- Holds motor and gears of a toy robot and guides its right hip slide.
- Datum: crank axis and the robot's middle. x back, y up, z left, in mm.
- Motor: axis (−4.0, 27.3), 20.1 across, 15.1 over flats, 25 long; rear boss 6.1, terminals 6.6 either side.
- Gear pins 2 × 22 at (−4.0, 17.3), (−8.4, 8.3), (−9.2, −1.0), from z −4.6.
- Crankshaft: 3 across; parts on it reach z −11.8.
- Cover: seats at z 15.5, with 2.2 × 6.5 screws at (−15.4, 33.9), (6.9, 8.8) and, seated 1.8 deeper, (−2.5, −13).
- Hip slide: 2.4 thick, inner face at z −23; two upright 4.2 slots on x −10.5, centred on y −12.5 and 14.
- Main board ahead, back face at x −20.6; a 70 N push lands on it at y 20.
- Cell bay behind, at x 10.
- Torso: ribs in its front half hold the case, 0.15 clear.
- Legs: middle at z ±21.5, 2.5 thick and 7 over the ribs lower down. They circle at 2.5 round the crank, the right one between case and hip slide.
- Wires: the motor's two, 1 across, are gripped outside the floor at (4.5, 19); six of 0.9 rise between main board and case, at z −3.8 to 3.8 up to y 0, then aslant to z −14.4 to −9.4 from y 15 up.
- Gear teeth push up to 10 N. Yearly need: 100,000.

All axes are parallel, so one deep ABS moulding pulled along them can hold every pin, shaft and the motor in a single core. That keeps the gear centres in one tool half.

The walls are 1.4 mm and drafted 0.6 degrees, except where position counts. Each gear pin sits in a 2.02 mm seat, 2.8 mm deep and without draft. Two ribs under the motor also have none: they carry it level and set the first mesh. The crankshaft runs in a 3.1 mm bore, 4.8 mm long, starting 0.4 mm beyond the parts on the shaft.

The long bosses are cored from outside, to avoid thick sections. Two 4 mm pegs on 5.4 mm stand-offs reach out to the hip slide. They end 0.1 mm past it, so the washer-head screws in them keep it on without clamping it.

A bar 24 mm long on the front wall stops 0.15 to 0.4 mm behind the main board, as its draft runs, and backs it when the button is pushed hard.

CAD program (build123d, mm):

```python
"""Gear case. In the code UP is +z, the robot's left, and LEFT is +x, its back."""

import math
from build123d import *

UP = (0, 0, 1)
DOWN = (0, 0, -1)
LEFT = (1, 0, 0)
SIDES = (1, -1)  # to the back and to the front, along x
SEAT = 1.4
RIB = 1.1
DRAFT = 0.6
GAP = 0.15  # round a piece that lies in another
LEAD_IN, FUNNEL = 0.3, 0.8  # chamfer on bores and pegs, and where a piece goes in blind
SMALL_L = 6.5
SMALL_HEAD_H = 1.8
SMALL_PILOT = 1.75
SMALL_BOSS = 4.6
KEEP_PILOT = 1.6
POWER_WIRE_D = 1
BUTTON_Z = 78
MAIN_Y = -19.1
CRANK_Y, CRANK_Z = 1.5, 58
BOX_HALF, BOX_WALL, BOX_PLATE, BOX_R = 17, 1.4, 1.5, 3.4
BOX_OUTLINE = [(9.8, 37.4), (-18.5, 37), (-18.5, -9), (-8, -20.8), (4.2, -21.1), (9.8, -6)]
BOARD_REST = (2.8, 2.4, 24)  # height, width, length
BOX_SCREWS = [(-15.4, 33.9), (6.9, 8.8), (-2.5, -13)]
BOX_SINKS = [0, 0, SMALL_HEAD_H]  # the leg sweeps over the lowest screw's head
MOTOR_RIB_X = 4  # two ribs over the motor's can, and two crush ribs under it
MOTOR_CLIP, MOTOR_CLIP_PEG = (4.5, 19), (2, 3.2)  # two pegs grip the motor's lead
MODULE = 0.5
CENTRE_PLAY = 0.02
STAGES = [(8, 32), (10, 30), (10, 27), (10, 27)]  # pinion and wheel, from the motor on
STAGE_WAYS = (90, 64, 85, 186)  # from each wheel toward its pinion
GEAR_FACES = [(9.8, 12.8, 15.2), (6.2, 10.1, 12.4), (0.5, 6.7, 9.4)]  # each compound gear: pinion's end, shoulder, wheel's face
OUTPUT_FACES = (1.2, 4.6)
PIN_D = 2
PIN_L = 22
PIN_END = 17.4
PIN_BOSS = 4.3
END_PLAY = 0.2
PIN_SOCKET, PIN_SEAT = 2.02, 2.8  # each pin is held at both ends, in a seat without draft
MOTOR_D = 20.1
MOTOR_FLATS = 15.1
MOTOR_L = 25
MOTOR_TAB_X = 6.6
MOTOR_BOSS = 6.1
SHAFT_BORE = 3.1
CLUTCH_SPRING = dict(wire=0.6, outer=7, active_coils=4, free_length=15, fitted_length=8.5)  # on the crankshaft; its 7 N let the clutch slip at about 70 N mm
SPRING_SEAT = (8, 1.4, 4.5, 5.4)  # diameter, flange, length, hub
GUIDES, GUIDE_D, GUIDE_POST = [(-10.5, -12.5), (-10.5, 14)], 4, 5.4  # two pegs on each side of the gearbox
SLIDE_T = 2.4
LEG_X = 21.5
LEG_T = 2.5
RUN = 0.2  # on the diameter of a moulded bearing
BOX_IN = BOX_HALF - BOX_PLATE
MOTOR_FACE = MOTOR_L - BOX_IN
LEG_OUT = LEG_X + LEG_T / 2 + GAP
PEG_END = LEG_OUT + SLIDE_T + RUN
SEAT_FACE = OUTPUT_FACES[0] - CLUTCH_SPRING["fitted_length"]
CASE_BEARING = SEAT_FACE - SPRING_SEAT[2] - 2 * END_PLAY


def polar(radius, angle, about=(0, 0)):
    return about[0] + radius * math.cos(math.radians(angle)), about[1] + radius * math.sin(math.radians(angle))


AXES = [(0, 0)]  # motor, first, second and third gear, crank
for teeth, way in zip(STAGES[::-1], STAGE_WAYS[::-1]):
    AXES.insert(0, polar(MODULE * sum(teeth) / 2 + CENTRE_PLAY, way, AXES[0]))


def slope(angle):
    return math.tan(math.radians(angle))


def post(at, way, d, length, draft=DRAFT):
    """A boss or a core pin, d across where it starts. It widens by the draft, or narrows if that is negative."""
    plane = Plane(origin=at, z_dir=way)
    return Solid.make_cone(d / 2, d / 2 + length * slope(draft), length, plane) if draft else Solid.make_cylinder(d / 2, length, plane)


def mouth(at, way, d, lead=LEAD_IN):
    """The chamfer that leads into a hole."""
    return post(at, way, d + 2 * lead, lead, -45)


def peg(at, way, d, length, draft=DRAFT, lead=LEAD_IN):
    """A post from its chamfered tip."""
    return post(at, way, d - 2 * lead, lead, 45).fuse(post(Vector(at) + Vector(way) * lead, way, d, length - lead, draft))


def rib(at, way, width, height, length, draft=DRAFT, radius=0):
    """The same with a rectangular section, its width along x."""
    grow = max(length * slope(draft), 0)
    plane = Plane(origin=Vector(at) + Vector(way) * length, x_dir=LEFT, z_dir=-Vector(way)) if grow else Plane(origin=at, x_dir=LEFT, z_dir=way)
    with BuildPart() as part:
        with BuildSketch(plane) as section:
            Rectangle(width + 2 * grow, height + 2 * grow)
            if radius:
                fillet(section.vertices(), radius + grow)
        extrude(amount=length, taper=abs(draft))
    return part.part


def case_outline(z, inset):
    with BuildSketch(Plane.XY.offset(z)) as outline:
        Polygon(*BOX_OUTLINE, align=None)
        fillet(outline.vertices(), BOX_R)
        if inset:
            offset(amount=-inset)
    return outline.sketch.face()


def case_body(inset):
    """The case from its mouth to its floor, or what lies so far inside it."""
    with BuildPart() as body:
        mouth = BOX_IN if inset >= 0 else BOX_HALF
        extrude(case_outline(mouth, inset), mouth + (BOX_IN if inset > 0 else BOX_HALF), dir=DOWN, taper=DRAFT)
    return body.part


def motor_outline(z, grow):
    with BuildSketch(Plane.XY.offset(z)) as outline:
        Circle(MOTOR_D / 2 + grow)
        Rectangle(2 * MOTOR_D, MOTOR_FLATS + 2 * grow, mode=Mode.INTERSECT)
    return outline.sketch.face()


def guide_pegs(side):
    """The pegs that a hip slide rides on, on their stand-offs."""
    way = (0, 0, -side)
    with BuildPart() as pegs:
        add([post((*at, side * LEG_OUT), way, GUIDE_POST, LEG_OUT - BOX_HALF) for at in GUIDES])
        add([peg((*at, side * PEG_END), way, GUIDE_D, PEG_END - LEG_OUT, 0) for at in GUIDES])
    return pegs.part


def guide_corings(side):
    return [post((*at, side * (LEG_OUT - SEAT)), (0, 0, -side), GUIDE_POST - 2 * SEAT, LEG_OUT - SEAT - BOX_IN + 0.2) for at in GUIDES]


def guide_pilots(side):
    return [post((*at, side * PEG_END), (0, 0, -side), KEEP_PILOT, PEG_END - LEG_OUT + SEAT, -DRAFT) for at in GUIDES]


def case_corings():
    """Cored from outside, under the long bosses."""
    under_pins = [post((*at, PIN_END - PIN_L - SEAT), DOWN, PIN_D, BOX_HALF + PIN_END - PIN_L - SEAT + RUN) for at in AXES[1:4]]
    tops = [BOX_IN - sink - SMALL_L - 2 * SEAT for sink in BOX_SINKS]
    return under_pins + [post((*at, top), DOWN, 2.1, BOX_HALF + top + RUN) for at, top in zip(BOX_SCREWS, tops)]


mx, my = AXES[0]
top = MOTOR_FACE - 2
with BuildPart() as inside:
    add(rib((mx, my - MOTOR_FLATS / 2 - 0.5, top), DOWN, 30, 1.5, top + BOX_HALF))  # the shelf under the motor
    add(rib((mx, my, top), DOWN, 30, 1.5, top + BOX_HALF))
    add([rib((mx + s * MOTOR_RIB_X, my + MOTOR_FLATS / 2, top), DOWN, 1.5, 6, top + BOX_HALF) for s in SIDES])
    add([post((*at, faces[0] - END_PLAY), DOWN, PIN_BOSS, faces[0] + BOX_HALF) for at, faces in zip(AXES[1:], GEAR_FACES)])
    add([post((*at, BOX_IN - sink), DOWN, SMALL_BOSS, BOX_IN + BOX_HALF) for at, sink in zip(BOX_SCREWS, BOX_SINKS)])
    add(post((0, 0, CASE_BEARING), DOWN, SHAFT_BORE + 2 * SEAT, BOX_HALF + CASE_BEARING))
    extrude(motor_outline(-BOX_IN, GAP / 2).moved(Location(AXES[0])), 2 * BOX_IN, dir=UP, taper=-DRAFT, mode=Mode.SUBTRACT)
    add([peg((mx + s * MOTOR_RIB_X, my - (MOTOR_FLATS + RIB) / 2, top), DOWN, RIB, top + BOX_HALF, 0) for s in SIDES])  # without draft, they carry the motor level and set the first mesh
    add(case_body(BOX_WALL / 2), mode=Mode.INTERSECT)
with BuildPart() as case:
    add(case_body(0))
    add(case_body(BOX_WALL), mode=Mode.SUBTRACT)
    add(inside.part)
    add(rib((MAIN_Y - CRANK_Y + GAP + BOARD_REST[0] / 2, BUTTON_Z - CRANK_Z, BOX_IN), DOWN, *BOARD_REST, -DRAFT))  # backs the main board behind the button
    add(guide_pegs(-1))
    wide, high = MOTOR_CLIP_PEG
    add([peg((MOTOR_CLIP[0] + s * (wide + POWER_WIRE_D) / 2, MOTOR_CLIP[1], -BOX_HALF - high), UP, wide, high, 0) for s in SIDES])
    add([*guide_corings(-1), *guide_pilots(-1), *case_corings()], mode=Mode.SUBTRACT)
    for at, faces in zip(AXES[1:], GEAR_FACES):
        add([post((*at, PIN_END - PIN_L), UP, PIN_SOCKET, PIN_SEAT, 0), post((*at, PIN_END - PIN_L + PIN_SEAT), UP, PIN_SOCKET, PIN_L),
             mouth((*at, faces[0] - END_PLAY), DOWN, PIN_SOCKET, FUNNEL / 2)], mode=Mode.SUBTRACT)
    add([post((*at, BOX_IN - sink), DOWN, SMALL_PILOT, SMALL_L + SEAT, -DRAFT) for at, sink in zip(BOX_SCREWS, BOX_SINKS)], mode=Mode.SUBTRACT)
    add([post((0, 0, CASE_BEARING), DOWN, SHAFT_BORE, BOX_HALF + CASE_BEARING, 0), mouth((0, 0, CASE_BEARING), DOWN, SHAFT_BORE)], mode=Mode.SUBTRACT)
    with BuildSketch(Plane.XY.offset(-BOX_HALF)), Locations(AXES[0]):
        Circle(MOTOR_BOSS / 2 + 0.05)
        with GridLocations(2 * MOTOR_TAB_X, 0, 2, 1):
            RectangleRounded(2.4, 4, 0.5)  # for the motor's terminals
    extrude(amount=BOX_PLATE, mode=Mode.SUBTRACT)

result = case.part
```
